Output shaft and last gear of a car's steering servo. Heights are from the shaft's lower end.

- Pinion: hardened, 11 teeth, module 0.5, shift +0.54, on 11 mm centres, teeth from 1.7 to 7.5 mm. Ratio 2.9:1.
- Lower bearing: 6×10×3 mm, 0 to 3 mm, inner ring on a fixed boss.
- Upper bearing: same size, 10.4 to 13.4 mm, outer ring fixed; 0.15 mm end play.
- Horn: standard 25-tooth, 5.9 mm spline, socket from 14.8 to 18.4 mm, held by an M3 × 6 screw.
- Sensor key: 6 × 3.6 × 2.8 mm, round-ended, from 3.4 mm up, its length at right angles to the stop pin.
- Stop pin: 2.5 × 10 mm, crosswise at 8.6 mm.
- Neighbouring wheel: 14.48 mm across on the pinion's axis, from 7.5 to 9.9 mm.
- Load: 2.06 N·m at stall, 196 N sideways at 18.4 mm, ±95°. Cost matters more than long life at full load.

Gear and shaft are one piece, so no joint between them carries the 2.06 N·m. I turn it from phosphor bronze, then mill the spline and hob the wheel. Hardened steel would wear less but needs heat treatment after the fine spline is cut, and cost comes first.

The wheel has 32 unshifted teeth, 5.3 mm wide. The lower bearing's outer ring presses into a seat inside the wheel and its 11.8 mm collar, which saves height. The sensor key's slot lies directly above.

The neighbouring wheel leaves a radius of 11 − 7.24 = 3.76 mm, so the hub is 7.1 mm across. The stop pin's hole crosses it between slot and screw hole. The upper journal is 5.99 mm, a slip fit.

A 5.2 mm groove lets the spline cutter run out. Round the M3 hole it is the thinnest section: 2,060 × 2.6 / 63.8 = 84 MPa in torsion, and 196 × 5.1 × 2.6 / 31.9 = 81 MPa in bending.

The part in CadQuery (millimetres):

```python
"""Output gear, upright on the Z axis. The shaft's lower end is at z = 26, so take 26 off z for the brief's heights."""

import math
import cadquery as cq

TEETH, MODULE, SHIFT, TIP_D, THINNED = 32, 0.5, 0, 16.85, 0.03  # the pinion's shift spreads the centres, so the soft wheel keeps full teeth
PRESSURE_ANGLE = 20
PIN_PRESS = 0.015
CENTRE_BUSH_L = 2.0
LOW_BUSH_Z = 22.45
FILM, GEAR_GAP = 0.05, 0.5
WHEEL_1_T = 1.0
WHEEL_2_T = 1.2
WHEEL_4_T = 5.3
GEAR_1_Z = LOW_BUSH_Z + CENTRE_BUSH_L + FILM
GEAR_2_Z = GEAR_1_Z + WHEEL_1_T + GEAR_GAP
WHEEL_4_Z = GEAR_2_Z + WHEEL_2_T + GEAR_GAP
BEARING_BORE, BEARING_D, BEARING_W, RACE_D, RACE_RELIEF = 6.0, 10.0, 3.0, 7.1, 8.4
LOW_BEARING_Z, TOP_BEARING_Z, END_PLAY = 26.0, 36.4, 0.15
BEARING_FIT = 0.006
RING_SLIP = 0.01
HUB_END = TOP_BEARING_Z - END_PLAY
COLLAR_D, RELIEF_DEPTH = 11.8, 0.4
SPLINE_D, SPLINE_ROOT, SPLINE_TEETH, SPLINE_Z, SPLINE_END = 5.9, 5.3, 25, 40.3, 44.4  # standard 25T servo spline
RUN_OUT_D, RUN_OUT_W = 5.2, 1.0  # groove under the spline for the cutters to run out in
SPLINE_CHAMFER = 0.3
HORN_THREAD, TAP_DRILL, TAP_DEPTH, TAP_DRILL_DEPTH = 3.0, 2.5, 6.0, 7.5
KEY_L, KEY_W, KEY_H = 6.0, 3.6, 2.8
KEY_Z = LOW_BEARING_Z + BEARING_W + RELIEF_DEPTH
STOP_D = 2.5
STOP_Z = 34.6


def polar(r, degrees):
    return r * math.cos(math.radians(degrees)), r * math.sin(math.radians(degrees))


def half_tooth(r):
    """Half the angle that an involute tooth covers at radius r."""
    pressure, pitch_d = math.radians(PRESSURE_ANGLE), MODULE * TEETH
    at_r = math.acos(min(pitch_d / 2 * math.cos(pressure) / r, 1))
    thickness = MODULE * (math.pi / 2 + 2 * SHIFT * math.tan(pressure)) - THINNED
    return math.degrees(thickness / pitch_d + math.tan(pressure) - pressure - math.tan(at_r) + at_r)


def gear_outline():
    """Spur teeth with round roots, the first on +X."""
    r_tip, r_root = TIP_D / 2, MODULE * (TEETH - 2.5 + 2 * SHIFT) / 2
    r_foot = r_root + MODULE / 4
    r_form = max(r_foot, MODULE * TEETH / 2 * math.cos(math.radians(PRESSURE_ANGLE)))
    r_mid = (r_form + r_tip) / 2
    foot, middle, tip = [half_tooth(r) for r in (r_form, r_mid, r_tip)]
    pitch = 360 / TEETH
    outline = cq.Workplane("XY").moveTo(*polar(r_foot, -foot))
    for k in range(TEETH):
        a = k * pitch
        if r_form > r_foot:
            outline = outline.lineTo(*polar(r_form, a - foot))
        outline = (
            outline.threePointArc(polar(r_mid, a - middle), polar(r_tip, a - tip))
            .threePointArc(polar(r_tip, a), polar(r_tip, a + tip))
            .threePointArc(polar(r_mid, a + middle), polar(r_form, a + foot))
        )
        if r_form > r_foot:
            outline = outline.lineTo(*polar(r_foot, a + foot))
        outline = outline.threePointArc(polar(r_root, a + pitch / 2), polar(r_foot, a + pitch - foot))
    return outline.close()


def spline_outline():
    """25 teeth between 90 degree grooves; a groove lies on +X."""
    r_tip, r_root = SPLINE_D / 2, SPLINE_ROOT / 2
    half = 45 - math.degrees(math.asin(r_root / r_tip / math.sqrt(2)))
    points = [polar(r, k * 360 / SPLINE_TEETH + a) for k in range(SPLINE_TEETH) for r, a in ((r_tip, -half), (r_root, 0), (r_tip, half))]
    return cq.Workplane("XY").polyline(points).close()


def turned(*points):
    """Round piece from its half section (radius, z)."""
    return cq.Workplane("XZ").polyline(points).close().revolve(360, (0, 0, 0), (0, 1, 0))


wheel_top, journal_top, seat_top = WHEEL_4_Z + WHEEL_4_T, SPLINE_Z - RUN_OUT_W, LOW_BEARING_Z + BEARING_W
journal_r, seat_r = (BEARING_BORE - RING_SLIP) / 2, (BEARING_D - BEARING_FIT) / 2

gear = gear_outline().extrude(WHEEL_4_T).translate((0, 0, WHEEL_4_Z))

# Collar, hub, journal with its lead-in, and the spline's run-out groove
gear = gear.union(turned(
    (0, LOW_BEARING_Z), (COLLAR_D / 2, LOW_BEARING_Z), (COLLAR_D / 2, wheel_top), (RACE_D / 2, wheel_top), (RACE_D / 2, HUB_END), (journal_r, HUB_END),
    (journal_r, journal_top - 0.2), (SPLINE_D / 2, journal_top), (RUN_OUT_D / 2, journal_top), (RUN_OUT_D / 2, SPLINE_Z), (0, SPLINE_Z)))

# Spline, with its end chamfered
spline = spline_outline().extrude(SPLINE_END - SPLINE_Z).translate((0, 0, SPLINE_Z))
spline = spline.cut(turned(
    (SPLINE_D / 2 - SPLINE_CHAMFER, SPLINE_END), (SPLINE_D / 2 + 1, SPLINE_END - SPLINE_CHAMFER - 1), (SPLINE_D / 2 + 1, SPLINE_END)))
gear = gear.union(spline)

# M3 for the horn screw
point = TAP_DRILL / 2 * math.tan(math.radians(20))
gear = gear.cut(turned(
    (0, SPLINE_END - TAP_DRILL_DEPTH - point), (TAP_DRILL / 2, SPLINE_END - TAP_DRILL_DEPTH), (TAP_DRILL / 2, SPLINE_END - TAP_DEPTH),
    (HORN_THREAD / 2, SPLINE_END - TAP_DEPTH), (HORN_THREAD / 2, SPLINE_END), (0, SPLINE_END)))

# Seat of the lower bearing, and the slot for the drive key
gear = gear.cut(turned(
    (0, LOW_BEARING_Z), (seat_r + 0.3, LOW_BEARING_Z), (seat_r, LOW_BEARING_Z + 0.3), (seat_r, seat_top),
    (RACE_RELIEF / 2, seat_top), (RACE_RELIEF / 2, KEY_Z), (0, KEY_Z)))
gear = gear.cut(cq.Workplane("XY", origin=(0, 0, KEY_Z)).slot2D(KEY_L, KEY_W, 90).extrude(KEY_H))

# Cross hole for the stop pin
gear = gear.cut(cq.Workplane("YZ", origin=(0, 0, STOP_Z)).circle((STOP_D - PIN_PRESS) / 2).extrude((RACE_D + 1) / 2, both=True))

result = gear
```
